A wide belt sander stands on four short square tubes, one at each corner. This part closes the lower end of a tube and passes the weight to the floor.

- Tube: 101.6 mm square, its end 21.5 mm above the floor. Its centre is the datum; x points to the nearer side of the machine, y inward along it.
- Take an M16 levelling foot, whose pad is 50 mm across and 9 mm high, and let an M16 anchor through to the floor.
- Both are worked from above. Frame members leave a gap only from x = 7 to 109 mm, beyond y = 51 mm.
- Load: a 1,200 kg machine with a 100 kg panel. Rocking on two diagonal feet, each takes 1,300 × 9.81 / 2 = 6.4 kN.
- Left and right corners are mirror images.
- 600 a year.

The levelling foot and the anchor have to stand beside the tube, so the part is a plate that reaches out into the gap between the frame members. It is laser-cut from 9.53 mm S235, tapped, and welded to the tube.

- **Holes.** The M16 thread is at (31, 80) and the 18 mm anchor hole at (80, 80). Both lie in the open gap, 49 mm apart, so the anchor clears the 50 mm pad.
- **Thickness.** The levelling screw is 29.2 mm from the tube's face: 6,380 × 29.2 = 186,000 N mm. Along the tube's 101.6 mm edge this averages 186,000 / (101.6 × 9.53² / 6) = 121 MPa, half the yield of S235. The rest is needed because the screw stands off centre.
- **Outline.** At least 5 mm stands out round the tube for the weld. The corners that carry nothing are cut away.
- **One part for four corners.** The plate is flat and its holes go right through, so turned over it fits the other hand.

CAD program (FreeCAD, mm):

```python
"""Foot plate."""

import FreeCAD as App
import Part
from FreeCAD import Vector

PLATE_10 = 9.53
LEVELLER_AT = (31, 80)
ANCHOR_AT = (80, 80)

bottom = -PLATE_10 / 2


def hole(diameter, at):
    return Part.makeCylinder(diameter / 2, PLATE_10, Vector(*at, bottom))


corners = [(-56, -56), (56, -56), (102, 56), (102, 104), (0, 104), (-56, 56)]
outline = Part.makePolygon([Vector(x, y, bottom) for x, y in corners + corners[:1]])
plate = Part.Face(outline).extrude(Vector(0, 0, PLATE_10))

# The upright edges are the only ones centred at mid-thickness
upright = [e for e in plate.Edges if abs(e.CenterOfMass.z) < 1e-3]
plate = plate.makeFillet(6, upright)

plate = plate.cut(hole(18, ANCHOR_AT))  # for an M16 anchor
plate = plate.cut(hole(16, LEVELLER_AT))

result = plate
Part.show(result)
```
